- Keep bearing grease from creeping into the motor behind a lathe spindle's front bearings. The part turns with the shaft, at up to 5,000 rpm.
- Stations, in mm, run rearward from the last bearing's rear face.
- Bearing: its inner ring, 106 outside, turns; its outer ring, 124 inside, stands still.
- Shaft: ground seat of 90.003 to station 5, thread relief from 7 to 11, then M90 × 2.
- Locknut: 120 across, 18 long. It clamps the bearing's inner ring through this part.
- Housing: a fixed bore of 126, from 0 to 10.
- A forward pull of 4 kN passes from nut to bearing, besides the nut's tightening.
- 500 a year, running warm and greasy.

At 5,000 rpm a rim of 125 moves at π × 0.125 × 83.3 = 33 m/s, so nothing should rub. The ring runs with a radial gap of 0.5 in the housing's bore, and two grooves, 2 deep, fling off grease that creeps along the rim.

The first 1.5 mm is only 104 across. That presses on the turning inner ring and keeps the wide rim off the stationary outer ring, which begins at 124. The length of 10 uses the whole bore and stops the nut over the thread relief, before it can meet the ground seat.

The nut's force passes straight through. A 4 kN pull adds about 4,000 / 1,850 = 2.2 MPa on the bearing's face, so S355 is ample. The ring is turned from tube. Its faces are ground parallel, because a wedge would push the bearing askew. The bore of 90.04 slides on without heat.

The model, in OpenSCAD:

```openscad
// Front labyrinth ring.

$fn = 240;

SLIP = 0.04;
LABYRINTH = 1;
SHOULDER_D = 104;
FRONT_D = 90;
ABUTMENT_D = 126;
RING_L = 10;
RING_GAP = 1.5;

// It presses on an inner ring and runs close in a bore; two grooves fling off what creeps along.
module labyrinth_ring(bore, shoulder, rim, edge = 0.5, rim_edge = 0.3) {
    inside = (bore + SLIP) / 2;
    outside = (rim - LABYRINTH) / 2;

    rotate_extrude()
        difference() {
            polygon([
                [inside + edge, 0],
                [shoulder / 2, 0],
                [shoulder / 2, RING_GAP],
                [outside, RING_GAP],
                [outside, RING_L - rim_edge],
                [outside - rim_edge, RING_L],
                [inside + edge, RING_L],
                [inside, RING_L - edge],
                [inside, edge]
            ]);
            for (z = [3, 6.5])
                translate([(rim - 5) / 2, z])
                    square([10, 1.5]);
        }
}

labyrinth_ring(FRONT_D, SHOULDER_D, ABUTMENT_D);
```
